The tray carries 14 kg of batteries and electrics behind a mower; 300 a year. Measure x back from the chassis member's rear face, y from the centreline and z from the ground. Four M8 threads in that face lie at z 325, y ±60 and ±405.

Three battery blocks, each 151 mm deep, 98 wide and 95 high, stand in a row with the electrics, centred at x 86. A lid closes top and rear. Its M6 knobs are at x 23, y ±398 on top, under a lid face at z 444.5, and at z 283, y 0 and ±410 behind, against a face at x 170.5. Separate plates close the ends at y ±426.

Five 32 mm grommets, a 60 mm fan and an air outlet sit in the front wall at z 402. The raised deck comes up to z 243. Expect rain and jolts.

Everything hangs from one row of bolts. 14 kg at 86 mm makes 12 N m, and the tray itself, its ends and the lid, about 10 kg at 80 mm, add 8 N m; a 5 g jolt makes 100 N m of these 20. Across a wall 852 mm wide and 2 mm thick, less four 9 mm bolt holes, that averages about 184 MPa, before the welded ends help. DC01 is sure of only 140 MPa, so it will not do; the tray must be made of 2 mm S235, which yields at 235 MPa.

One sheet with three folds forms front wall, floor, a 44 mm rear lip and a top flange. The low rear lip leaves the box open for lifting batteries out backwards. The floor's underside is at z 256, 13 mm over the raised deck. The top flange is 18 mm deep but keeps its full 44 mm at both ends, where the top knobs need nuts.

The laser cuts all openings: bolt and grommet holes, seven slots each for fan and outlet, two 8 mm drains, and holes for pressed-in nuts and standoffs, so that devices are screwed down from inside.

The part in CadQuery (millimetres):

```python
"""Box tray. The chassis member's rear face is at x = 385 here; y and z are the brief's."""

from math import sqrt
import cadquery as cq

SIDES = (-1, 1)
SKIN = 1.5
CLEAR = {3: 3.4, 4: 4.5, 6: 6.6, 8: 9, 10: 11, 12: 13, 16: 16.5, 20: 20.5}  # bolt holes
CLINCH = {4: (5.4, 7.9, 2), 6: (8.7, 11, 4)}  # hole, body, height
STANDOFF_D = 4.2
TAIL_X = 385
REAR_MEMBER_Z = 325
STRAP_FOOT = 26
BOX_Y = 428
BOX_LOW = 256
BOX_TOP = 446
BOX_REAR = 557
BOX_T = 2
BOX_FLANGE, BOX_LIP, BOX_EAR_Y, BOX_IN = 44, 18, 388, BOX_Y - BOX_T
BOX_BOLT_YS = (-405, -60, 60, 405)
TOP_KNOB, REAR_KNOB_Y, REAR_KNOB_Z = (408, 398), 410, 283
GEAR_X = 471  # the row of batteries and electrics
BATTERY = (151, 98, 95)
BATTERY_YS = (-336, -238, -140)
DIN_Y = 10
DIN_L = 134
CONTROLLER, CONTROLLER_Y = (130, 110, 45), 135
BOARD_Y = 310
BOARD_HOLES = [(u, v) for u in (-70, 0, 70) for v in (-45, 45)]
WALL_Z = 402
CONTACTOR_Y = 20
FAN_Y = 235
FAN_SCREWS = 50
GROMMET_YS = (-336, 108, 162, -160, 385)
GROMMET_D = 32
RECEIVER_Y, RECEIVER_SCREWS = 212, 70
FUSES_Y = -55
FUSES_SCREWS = 56
AIR_OUT_Y, BOX_DRAIN_YS, BOX_DRAIN_D = -230, (-336, 405), 8


def drill(plane, seats, d):
    """Cutters for round holes through the sheet that lies on a workplane."""
    return plane.pushPoints(seats).circle(d / 2).extrude(BOX_T)


def grid(size, at=(0, 0)):
    return [(at[0] + i * size[0] / 2, at[1] + j * size[1] / 2) for i in SIDES for j in SIDES]


# Seats on the floor and the top are (x, y), those on the upright walls (y, z)
BOX_SEATS = [(y, REAR_MEMBER_Z) for y in BOX_BOLT_YS]
TOP_KNOB_SEATS = [(TOP_KNOB[0], side * TOP_KNOB[1]) for side in SIDES]
REAR_KNOB_SEATS = [(k * REAR_KNOB_Y, REAR_KNOB_Z) for k in (-1, 0, 1)]
BATTERY_PACK = (len(BATTERY_YS) * BATTERY[1], BATTERY[2])
CLAMP_SEATS = [(GEAR_X, BATTERY_YS[1] + end * (BATTERY_PACK[0] / 2 + STRAP_FOOT - 8)) for end in SIDES]
DIN_SEATS = [(GEAR_X, DIN_Y + end * (DIN_L / 2 - 8)) for end in SIDES]
CONTROLLER_SEATS = grid((CONTROLLER[0] - 12, CONTROLLER[1] - 12), (GEAR_X, CONTROLLER_Y))
STANDOFFS = [(GEAR_X + v, BOARD_Y - u) for u, v in BOARD_HOLES]
FUSE_SEATS = [(FUSES_Y, WALL_Z + k * FUSES_SCREWS / 2) for k in SIDES]
CONTACTOR_SEATS = [(CONTACTOR_Y + k * 34, WALL_Z) for k in SIDES]
FAN_SEATS = grid((FAN_SCREWS, FAN_SCREWS), (FAN_Y, WALL_Z))
GROMMETS = [(y, WALL_Z) for y in GROMMET_YS]
RECEIVER_SEATS = [(GEAR_X + k * RECEIVER_SCREWS / 2, RECEIVER_Y) for k in SIDES]
TRAY_TOP, TRAY_REAR = BOX_TOP - SKIN, BOX_REAR - SKIN

# Folded sheet: a rounded tube, opened between the top and rear flanges
length, height = TRAY_REAR - TAIL_X, TRAY_TOP - BOX_LOW
inside = (
    cq.Workplane("XY", origin=(TAIL_X + BOX_T, 0, BOX_LOW + BOX_T))
    .box(length - 2 * BOX_T, 2 * BOX_IN, height - 2 * BOX_T, centered=(False, True, False))
    .edges("|Y")
    .fillet(BOX_T)
)
opening = cq.Workplane("XY", origin=(TAIL_X + BOX_FLANGE, 0, BOX_LOW + BOX_FLANGE)).box(
    length, 2 * BOX_Y, height, centered=(False, True, False)
)
tray = (
    cq.Workplane("XY", origin=(TAIL_X, 0, BOX_LOW))
    .box(length, 2 * BOX_IN, height, centered=(False, True, False))
    .edges("|Y")
    .fillet(2 * BOX_T)
    .cut(inside)
    .cut(opening)
)

# The top flange is a narrow lip between two ears
notch = (
    cq.Workplane("XY", origin=(TAIL_X + BOX_LIP + BOX_FLANGE, 0, TRAY_TOP - BOX_T))
    .rect(2 * BOX_FLANGE, 2 * BOX_EAR_Y)
    .extrude(BOX_T)
    .edges("|Z")
    .fillet(6)
)
tray = tray.cut(notch)

floor = cq.Workplane("XY", origin=(0, 0, BOX_LOW))
top = cq.Workplane("XY", origin=(0, 0, TRAY_TOP - BOX_T))
wall = cq.Workplane("YZ", origin=(TAIL_X, 0, 0))
rear = cq.Workplane("YZ", origin=(TRAY_REAR - BOX_T, 0, 0))

tray = (
    tray.cut(drill(wall, BOX_SEATS, CLEAR[8]))
    .cut(drill(top, TOP_KNOB_SEATS, CLINCH[6][0]))
    .cut(drill(rear, REAR_KNOB_SEATS, CLINCH[6][0]))
    .cut(drill(floor, CLAMP_SEATS, CLEAR[6]))
    .cut(drill(floor, STANDOFFS, STANDOFF_D))
    .cut(drill(wall, GROMMETS, GROMMET_D))
    .cut(drill(floor, DIN_SEATS + CONTROLLER_SEATS + RECEIVER_SEATS, CLINCH[4][0]))
    .cut(drill(wall, CONTACTOR_SEATS + FUSE_SEATS + FAN_SEATS, CLINCH[4][0]))
    .cut(drill(floor, [(GEAR_X, y) for y in BOX_DRAIN_YS], BOX_DRAIN_D))
)

# Air slots at the cooling fan and the air outlet
for k in range(-3, 4):
    slots = (
        wall.pushPoints([(y, WALL_Z + 7 * k) for y in (FAN_Y, AIR_OUT_Y)])
        .slot2D(round(2 * sqrt(26**2 - (7 * k) ** 2)), 4.5)
        .extrude(BOX_T)
    )
    tray = tray.cut(slots)

result = tray
```
